A small drone holds its height by air pressure, and gusts from its own rotors upset the reading. Design a shield for the sensor.

- The sensor is up to 2.5 mm wide and 1 mm high, and sits on a flat circuit board. Don't press on it.
- Slow pressure changes must get through; draughts must not.
- Free room round the sensor: 8 mm wide, 4 mm along the board, 3.5 mm above it.
- No load but its own weight, and the shocks of a 1 m fall.
- It is fitted by hand to a finished board, 200,000 times a year.

Open-cell foam does what is asked by itself: air seeps through its pores, so the pressure evens out, but a gust is damped. A moulded cap would need a vent and a seal.

The piece is an arch, 6.5 mm wide and 3.1 mm high, cut by a steel-rule die from 3 mm sheet and stood on its cut edge. The sheet's thickness thus becomes its length over the sensor, and two plain cuts give the whole shape: first the opening, as a hole that runs on 1 mm below the feet, then the outline.

The opening is 3.5 mm wide and 1.9 mm high, which leaves 0.5 mm beside and 0.9 mm above the largest sensor. A gap of 0.1 mm would be too little: a steel-rule die cuts foam to about 0.4 mm, so the foam could come 0.3 mm too low and press on the sensor. Two feet of 1.5 mm stand on the board and are stuck down. Above the opening 1.2 mm of foam remains.

With open ends, the arch would shield only against draughts from above and from the sides, and one along it would reach the sensor. So both ends are closed with 0.1 mm clear polyester film, stuck on the sheet's two faces after the openings are cut and before the outline is. That takes the second cut, which can lie another 0.4 mm off, so the opening needs its 1.9 mm: if it comes 0.8 mm too low, it still clears the sensor by 0.1 mm, and if 0.8 mm too high, 0.4 mm of foam is left above it. The piece is 3.2 mm long, and the free room allows all three sizes; air still seeps in through the top and the sides.

The films stand 3 mm apart. The brief gives no length for the sensor; one as long as it is wide leaves 0.25 mm at each end. That is little for a hand, so the film is clear: the fitter sees through it that it stands on the board and not on the sensor.

The model, in FreeCAD, with the film on the ends:

```python
"""Barometer foam, drawn lying flat as it is cut: y is the height above the board, z runs along the board."""

import FreeCAD as App
import Part
from FreeCAD import Vector

FOAM_W = 6.5
FOAM_H = 3.1
FOAM_T = 3
FOAM_ARCH_W = 3.5
FOAM_ARCH_H = 1.9
FILM_T = 0.1

# An arch that stands over the barometer and keeps the rotors' draught off it
arch = Part.makeBox(FOAM_ARCH_W, FOAM_ARCH_H, FOAM_T, Vector(-FOAM_ARCH_W / 2, 0, 0))

# Clear polyester film on the sheet's two faces, which closes the arch's ends
foam = Part.makeBox(FOAM_W, FOAM_H, FOAM_T + 2 * FILM_T, Vector(-FOAM_W / 2, 0, -FILM_T))

result = foam.cut(arch)
Part.show(result)
```
